The deck of a wafer grinder's wet room catches everything that drips in the hood, up to 25 L/min of water and slurry, and keeps it off the drives below even if the drain blocks. Measured from the machine's middle and the deck's level, it hangs in a frame opening of 1,070 × 670 mm whose top lies 2 mm down, with M5 threads at x ±170, y ±347 and, for an earth screw, at (550, 0); the hood's gasket begins 560 and 360 mm out, the cabinet's flanges 570 and 370 mm. An iron column fills x 246 to 486, y ±185 and must not be touched, a collar of 2 mm sheet, 50 mm high and 256 × 390 mm along its middle line, is welded to the floor round it with its middle at x 365, a sloping floor joins 30 mm down along x −515 to 225, y ±315, and a level switch M12 × 1 at (310, 312) trips 12 mm over the flat floor; 40 a year.

A blocked drain sets the depth. The walls rise 30 mm over the floor, so 18 mm are left when the switch trips. Over at most 1.06 × 0.66 − 0.10 = 0.60 m² that is 11 L, or under half a minute at full flow in which to shut the water off.

The tray is one sheet of 2 mm stainless 304, cut and folded, so of its own edges only the corners need tight welds. The folds leave the rim open at its corners, where squares of 40.5 mm from the same sheet are welded in. The body measures 1,064 × 664 mm and drops into the frame with 3 mm to spare on each side. A rim folded outward rests on the frame and ends at 568 and 368 mm: under the hood's gasket, and level with the cabinet's flanges beside it.

The opening for the sloping floor leaves a flat ledge 15 mm wide inside the walls, which keeps that weld away from the folds. The column's opening clears the casting by 6 to 9 mm, so the sheet puts no force on it. Its edge lies flush with the collar's inside, and the collar's tight weld keeps the water from running down through the gap. The tray is pickled and passivated after welding, since heat tint would rust in the slurry.

The part in FreeCAD (millimetres):

```python
"""Tray. x and y count from the machine's middle; z = 0 is the floor's underside, 32 mm below the deck's level."""

import math

import FreeCAD as App
import Part
from FreeCAD import Vector

WIDTH = 1200
FOOT_H = 125
CABINET_H = 800
DECK_Z = FOOT_H + CABINET_H  # where the hood meets the cabinet
SHEET = 2
STAND_GAP = 5  # from the cabinet's outer face to the frame
TOP_TUBE = (60, 60, 6)
STAND_X = WIDTH / 2 - STAND_GAP
TRAY_Z, TRAY_X, TRAY_Y, TRAY_RIM = 893, 532, 332, 36  # the tray is the whole deck: all that drips in the hood ends in its drain
TRAY_SCREWS, TRAY_SCREW_Y = (-170, 170), 347
COLUMN_COLLAR, COLUMN_COLLAR_X = (256, 390, 50), 365  # along its middle line
BASIN = ((-515, 225), (-315, 315))
LEVEL_AT = (310, 312)
LEVEL_THREAD = (12, 1)
TOP_EARTH = 15
DECK_EARTH_X = STAND_X - TOP_TUBE[0] / 2 - TOP_EARTH
CLEAR = {3: 3.4, 4: 4.5, 5: 5.5, 6: 6.6, 8: 9, 10: 11, 12: 13.5, 16: 17.5}  # ISO 273
PZ = Vector(0, 0, 1)


def block(xs, ys, zs):
    return Part.makeBox(xs[1] - xs[0], ys[1] - ys[0], zs[1] - zs[0], Vector(xs[0], ys[0], zs[0]))


def across(size, middle=0):
    return (middle - size / 2, middle + size / 2)


def line(start, end):
    return Part.LineSegment(Vector(start[0], 0, start[1]), Vector(end[0], 0, end[1])).toShape()


def quarter(centre, radius, start):
    """A quarter circle in XZ, from the angle start on."""
    angles = [math.radians(start + a) for a in (0, 45, 90)]
    points = [Vector(centre[0] + radius * math.cos(a), 0, centre[1] + radius * math.sin(a)) for a in angles]
    return Part.Arc(*points).toShape()


def folded_section(depth, t, lip):
    """Section of a flange with its lip, its outer face at x = 0; the inside radius of its bends is t."""
    foot, top = (-2 * t, 2 * t), (t, depth - 2 * t)  # the centres of the bends
    edges = [
        line((-2 * t - 1, 0), (-2 * t, 0)),
        quarter(foot, 2 * t, 270),
        line((0, 2 * t), (0, depth - 2 * t)),
        quarter(top, t, 90),
        line((t, depth - t), (lip, depth - t)),
        line((lip, depth - t), (lip, depth)),
        line((lip, depth), (t, depth)),
        quarter(top, 2 * t, 90),
        line((-t, depth - 2 * t), (-t, 2 * t)),
        quarter(foot, t, 270),
        line((-2 * t, t), (-2 * t - 1, t)),
        line((-2 * t - 1, t), (-2 * t - 1, 0)),
    ]
    return Part.Face(Part.Wire(edges))


def fold(middle, out, length, depth, t, grow, lip):
    """A flange on a sheet that lies between z = 0 and t. middle: on its outer face; out: the angle where that face looks.
    grow widens it past the bend to close a corner; lip is a second fold, outward."""
    section = folded_section(depth, t, lip)
    section.translate(Vector(0, -length / 2, 0))
    strip = section.extrude(Vector(0, length, 0))
    leg = block((-t, 0), across(length + 2 * grow), (2 * t + 1, depth - 2 * t))
    flange = strip.fuse(leg).removeSplitter()
    return flange.rotated(Vector(0, 0, 0), PZ, out).translated(Vector(middle[0], middle[1], 0))


t, rise = SHEET, DECK_Z - TRAY_Z

# its corners are welded tight
sheet = block(across(2 * TRAY_X - 4 * t), across(2 * TRAY_Y - 4 * t), (0, t))
flanges = []
for side, turn in ((-1, 180), (1, 0)):
    flanges.append(fold((0, side * TRAY_Y), turn + 90, 2 * TRAY_X - 4 * t - 1, rise, t, t + 0.3, TRAY_RIM))
    flanges.append(fold((side * TRAY_X, 0), turn, 2 * TRAY_Y - 4 * t - 1, rise, t, t + 0.3, TRAY_RIM))
tray = sheet.multiFuse(flanges).removeSplitter()

basin = block(*BASIN, (0, t))
level_hole = Part.makeCylinder((LEVEL_THREAD[0] + 0.2) / 2, t, Vector(*LEVEL_AT, 0))

window = block(across(COLUMN_COLLAR[0] - t, COLUMN_COLLAR_X), across(COLUMN_COLLAR[1] - t), (-2 * t, 2 * t))
corners = [e for e in window.Edges if e.BoundBox.XLength < 0.01 and e.BoundBox.YLength < 0.01]
window = window.makeFillet(t, corners)

screws = [(x, y) for x in TRAY_SCREWS for y in (-TRAY_SCREW_Y, TRAY_SCREW_Y)] + [(DECK_EARTH_X, 0)]
screw_holes = [Part.makeCylinder(CLEAR[5] / 2, t, Vector(x, y, rise - t)) for x, y in screws]

for tool in [basin, level_hole, window] + screw_holes:
    tray = tray.cut(tool)

result = tray.removeSplitter()
Part.show(result)
```
